A cable chain runs in a long tray beside a machine bed. This arm holds the tray, and four share the job.

Take the bed's vertical outer face as zero and heights from the floor. The arm is fixed to that face, the side of a steel tube that lies from 160 to 310 mm up. The tube's edges are rounded at 20 mm, so the face is flat from 180 to 290 mm. A side cover hangs 100 mm out, with its lower edge at 210 mm. To come off, it first moves 36 mm outward and then straight up, with the tray taken off and the arms in place. The tray's underside is at 318 mm and reaches from 105 to 320 mm out. Two M5 screws come down through it, 151 and 279 mm out.

Tray, chain and cables weigh about 40 kg, so each arm carries 100 N at the tray's middle. Dusty indoor air. We build 1200 a year.

The arm has to dip under the cover and rise again outside it. A flat plate cut to that outline does this in one piece, so it is laser-cut from 5 mm S235 and bent once.

The plate starts 123 mm high at the bed, for a long weld. Its lowest 15 mm lie over the tube's rounded edge, up to 7 mm clear of it, so the weld takes the 108 mm above. It drops to a neck whose top is at 203 mm, 7 mm below the cover. It rises again 138 mm out. That leaves 38 mm beyond the cover's face, enough for the 36 mm it moves before it lifts.

The neck is the weak section, 5 × 38 mm. With 100 N acting 162 mm from its inner end it sees 16 200 / 1203 = 13 MPa, so leaning on the tray does no harm.

Outside the step the top edge is folded into a flange 45 mm wide, which carries the tray. Its two holes are threaded M5 through the 5 mm plate, so no nuts are needed underneath.

The model, in build123d:

```python
"""Tray arm. Reaches under the side cover; the step leaves the cover room to come off.

x runs outward from the machine's middle, so the bed's face is at x = 1060; z is the height above the floor.
"""

from build123d import *

SHEET = 2


def grid(us, vs):
    return [(u, v) for u in us for v in vs]


def pair(half, middle=0):
    return (middle - half, middle + half)


def row(count, pitch, middle=0):
    return [middle + (k - (count - 1) / 2) * pitch for k in range(count)]


SIDE_X = 960
SIDE_TUBE = (200, 200, 10)
BED_IN, BED_OUT = pair(SIDE_TUBE[0] / 2, SIDE_X)
FLANK_X = 1160
TRAY_X = (1165, 1380)
TRAY_ARM_Y = row(4, 1180, 2480)
TRAY_ARM = 5
CHAIN = (100, 50)
CHAIN_R = 200
ANCHOR = (150, 60, 3)
Y_CHAIN_X = 1275
Y_LOOP = (950, 548)
CHAIN_OUT = CHAIN_R + CHAIN[1] / 2 + ANCHOR[2]
TRAY_Z, ARM_Z = pair(CHAIN_OUT, Y_LOOP[1])
TRAY_HOLES = grid(pair(64, Y_CHAIN_X), [y + 30 for y in TRAY_ARM_Y])
ADD = Mode.ADD
CUT = Mode.SUBTRACT
WAY = {"+x": (1, 0, 0), "-x": (-1, 0, 0), "+y": (0, 1, 0), "-y": (0, -1, 0), "+z": (0, 0, 1), "-z": (0, 0, -1)}
RIGHT_OF = {"+x": "+y", "-x": "-y", "+y": "-x", "-y": "+x", "+z": "+x", "-z": "+x"}


def on(way, level, spots):
    """Places on a face that looks this way."""
    return [Location(Plane({"x": (level, u, v), "y": (u, level, v), "z": (u, v, level)}[way[1]], WAY[RIGHT_OF[way]], WAY[way])) for u, v in spots]


def outline(corners):
    """A sketch through corners (u, v) or (u, v, radius)."""
    with BuildSketch() as sketch:
        Polygon(*[c[:2] for c in corners], align=None)
        for u, v, radius in [c for c in corners if len(c) == 3 and c[2]]:
            fillet(sketch.vertices().sort_by_distance((u, v, 0))[0], radius)
    return sketch.sketch


def prism(axis, span, corners, mode=ADD):
    plane = {"x": Plane.YZ.offset(span[0]), "y": Plane.XZ.offset(-span[0]), "z": Plane.XY.offset(span[0])}[axis]
    extrude(plane * outline(corners), span[1] - span[0], dir=WAY["+" + axis], mode=mode)


def folded(axis, span, path, thick=SHEET):
    """Bent sheet. The path is one face, with the metal on its left; a third number is a bend's outer radius (else two thicknesses)."""
    spots = [Vector(*c[:2]) for c in path]
    lefts = [Vector(0, 0, 1).cross(b - a).normalized() for a, b in zip(spots, spots[1:])]
    near, far = [], []
    for corner, spot, before, after in zip(path, spots, lefts[:1] + lefts, lefts + lefts[-1:]):
        outer, turn = corner[2] if len(corner) == 3 else 2 * thick, before.cross(after).Z
        radii = (0, 0) if abs(turn) < 1e-6 else (outer, outer - thick) if turn > 0 else (outer - thick, outer)
        back = spot + (before + after) * (thick / (1 + before.dot(after)))
        near.append((spot.X, spot.Y, radii[0]))
        far.append((back.X, back.Y, radii[1]))
    prism(axis, span, near + far[::-1])


def holes(places, across, deep):
    with Locations(*places):
        Cylinder(across / 2, deep, align=(Align.CENTER, Align.CENTER, Align.MAX), mode=CUT)


top, step = TRAY_Z - SHEET, FLANK_X + 38
with BuildPart() as p:
    prism("y", (0, TRAY_ARM), [(BED_OUT, 165), (step + 60, 165), (TRAY_X[1], top - 40), (step, top - 40), (step, 203, 6), (BED_OUT + 50, 203, 6), (BED_OUT + 20, 288), (BED_OUT, 288)])
    folded("x", (step, TRAY_X[1]), [(45, top), (0, top), (0, top - 40)], TRAY_ARM)
    holes(on("+z", top, {(x, TRAY_HOLES[0][1] - TRAY_ARM_Y[0]) for x, y in TRAY_HOLES}), 5, TRAY_ARM)

result = p.part
```
